A belt's guide roller in a pool cleaner, 26.5 mm long with a bore tapering from 23.5 mm outside to 22.9 mm inside, needs an axle that shifts it, because the belt's path must be adjustable by 4 mm and changes by 0.56 mm for each millimetre the roller moves. The axle sits on a fixed post, 9.9 mm across at the inner end and 9.2 mm at the outer, between a chassis face and a side panel's face 30.8 mm apart, which a screw in the post draws together. The panel's face carries 24 radial teeth, 0.6 mm high and 1.2 mm wide at the foot, between 5.2 and 6.6 mm radius. It is set with a spanner from above, just before that screw is tightened, then holds against 108 N from the roller; 40,000 a year.

Four millimetres of path need 4 / 0.56 = 7.1 mm of shift. A throw of 4 mm gives 8 mm in half a turn, or 4.5 mm of path, so turning the axle on its post does the whole adjustment.

The roller's pull can twist it with 108 × 4 = 430 N·mm. Grooves in the outer face mesh with the panel's 24 teeth and lock it in steps of 15°, each worth at most 0.6 mm of path. Friction alone would depend on the screw's torque.

A hexagon 27 mm across flats and 3.5 mm thick takes the spanner and also stops the roller at the outer end. The axle is 23 mm at its root and tapers with the roller's bore; the hole follows the post with 0.2 mm of play.

It is moulded in ABS. The thick side is hollowed from the outer face, leaving a wall of 2.2 mm under the roller, one of 2.5 mm round the post and a 2.5 mm floor, so that it does not sink out of round.

CAD program (build123d, mm):

```python
"""Eccentric. Axle of a guide roller. With the side panel on, it is turned by its hexagon until the belt has no slack.
z = 0 is its outer face, and Z points inward along the post's axis."""

import math
from build123d import *

THIN_WALL = 2.5
DRAFT = 1
PIN_DRAFT = 0.6
POST_D = 10
PULLEY_X = 151
PULLEY_FACE = 11
PULLEY_FLANGE_T = 1.5
PULLEY_L = 2 * PULLEY_FACE + PULLEY_FLANGE_T
PULLEY_END = PULLEY_X + PULLEY_L + 2 * PULLEY_FLANGE_T
ECCENTRIC_D = 23
ECCENTRIC_THROW = 4
ECCENTRIC_HEX = (27, 3.5)
SERRATIONS, SERRATION, SERRATION_R = 24, (1.2, 0.6), (5.2, 6.6)
ECCENTRIC_X = (PULLEY_X - 0.4, PULLEY_END + 0.4 + ECCENTRIC_HEX[1])
CHASSIS_X = 146
UP = (Align.CENTER, Align.CENTER, Align.MIN)


def tan(angle):
    return math.tan(math.radians(angle))


def peg(d, length, draft=PIN_DRAFT):
    """A boss on the current places: d across at its root."""
    Cone(d / 2, d / 2 - length * tan(draft), length, align=UP)


def bore(d, depth, draft=0):
    """A hole along Z of the current places: d across at its mouth."""
    if draft:
        Cone(d / 2, d / 2 - depth * tan(draft), depth, align=UP, mode=Mode.SUBTRACT)
    else:
        Cylinder(d / 2, depth, align=UP, mode=Mode.SUBTRACT)


def outline(plane, points):
    with BuildSketch(plane) as sketch:
        Polygon(*points, align=None)
    return sketch.sketch


def post_d(x):
    """A chassis post's diameter at a distance x from the cleaner's middle."""
    return POST_D - 2 * (x - CHASSIS_X + 2) * tan(PIN_DRAFT)


def serrations(grow=0):
    """A ring of radial teeth that stand on z = 0."""
    (width, height), (inner, outer) = SERRATION, SERRATION_R
    with BuildPart() as tooth:
        extrude(outline(Plane.YZ.offset(inner - grow), [(-width / 2, 0), (width / 2, 0), (0, height)]), amount=outer - inner + 2 * grow, dir=(1, 0, 0))
    return [Rot(0, 0, 360 * k / SERRATIONS) * tooth.part for k in range(SERRATIONS)]


(flats, head), length = ECCENTRIC_HEX, ECCENTRIC_X[1] - ECCENTRIC_X[0]
with BuildPart() as eccentric:
    with BuildSketch(), Locations((ECCENTRIC_THROW, 0)):
        RegularPolygon(flats / 2, 6, major_radius=False)
    extrude(amount=head, taper=DRAFT)
    with Locations((ECCENTRIC_THROW, 0, head)):
        peg(ECCENTRIC_D, length - head)
    bore(post_d(ECCENTRIC_X[1]) + 0.2, length, -PIN_DRAFT)
    add(serrations(0.2), mode=Mode.SUBTRACT)
    with BuildSketch() as hollow:
        with Locations((ECCENTRIC_THROW, 0)):
            Circle(ECCENTRIC_D / 2 - 2.2)
        Circle(POST_D / 2 + 2.2, mode=Mode.SUBTRACT)
        fillet(hollow.vertices().filter_by(lambda v: abs(v.Y) > 1), 1.3)
    extrude(amount=length - THIN_WALL, taper=PIN_DRAFT, mode=Mode.SUBTRACT)

result = eccentric.part
```
